Behind the drop-down front of a doll's desk stands a set of pigeonholes, and this part is its outer wall, which also stops the front when it shuts. Measured from the case back and the desk shelf it stands on, the shut front's inner face is 43.5 mm forward. The front pivots 46.5 mm forward and 3 mm below the shelf's top, and its upper edge is 55.5 mm above the pivot. A board lies 53 mm overhead, and the finished set is slid in under it. The pigeonholes' own shelf is 1.5 mm thick, centred 30 mm up, and meets this wall over the rear 16.2 mm. Two per desk make 600 a year.

The wall is 1.5 mm spruce, 43.5 mm deep, so its front edge meets the shut front. At 52.4 mm high it leaves 0.6 mm for sliding the set in.

Only the top 8 mm of the front edge touches. Below that the edge is raked back, to 3 mm at the foot. A full-height edge could touch first near the pivot: a wall 0.1 mm proud just 3 mm above the axis would hold the front's upper edge out by 0.1 x 55.5 / 3 = 1.9 mm. At the land the same error grows to only about 0.12 mm.

A slot from the back, 1.6 mm wide, slips over the shelf with 0.1 mm for glue. It is straight for 17 mm and then ends in the cutter's radius, so the 16.2 mm of shelf seats without meeting the round end. The blank is sawn, then slotted and raked on the router.

The part in CadQuery (millimetres):

```python
"""Pigeonhole end."""

import cadquery as cq

DEPTH = 50
STILE_T = 4
BACK_T = 1.5
DIVIDER_T = 2
GLUE_GAP = 0.1
SAW_PLAY = 0.6  # room round a sawn piece that goes in between others
TIER_H = 20
FALL_TIER_H = 63
TIERS = 3
PLINTH_H = 13
INNER_D = DEPTH - BACK_T
TIER_Z = [PLINTH_H + DIVIDER_T + i * (TIER_H + DIVIDER_T) for i in range(TIERS)]
FALL_Z = TIER_Z[-1] + TIER_H + DIVIDER_T
FALL_T = 5
HEEL = 7
PIVOT_Y, PIVOT_Z = STILE_T / 2, FALL_Z + HEEL
FALL_BACK = FALL_T - PIVOT_Y
SHELF_Z = PIVOT_Z + FALL_BACK - DIVIDER_T
THIN_T = 1.5  # pigeonholes and drawer walls
PIGEON_D = 34
PIGEON_SHELF_Z = 30
STOP_H, RAKE = 8, 3  # the land at the top of each end that the shut fall meets, and the rake below it
PIGEON_Z = SHELF_Z + DIVIDER_T
PIGEON_H = FALL_Z + FALL_TIER_H - PIGEON_Z - SAW_PLAY
PIGEON_END_D = INNER_D - FALL_T
SLOT_W, SLOT_L = THIN_T + GLUE_GAP, PIGEON_D / 2


def upright(depth):
    """Slotted from the back, y = 0, for the pigeonhole shelf."""
    slot = (
        cq.Workplane("YZ")
        .center(0, PIGEON_SHELF_Z)
        .slot2D(2 * SLOT_L + SLOT_W, SLOT_W)
        .extrude(THIN_T, both=True)
    )
    return (
        cq.Workplane("YZ")
        .center(-depth / 2, PIGEON_H / 2)
        .rect(depth, PIGEON_H)
        .extrude(THIN_T / 2, both=True)
        .cut(slot)
    )


front = -PIGEON_END_D
rake = (
    cq.Workplane("YZ")
    .polyline([(front, 0), (front + RAKE, 0), (front, PIGEON_H - STOP_H)])
    .close()
    .extrude(THIN_T, both=True)
)

result = upright(PIGEON_END_D).cut(rake)
```
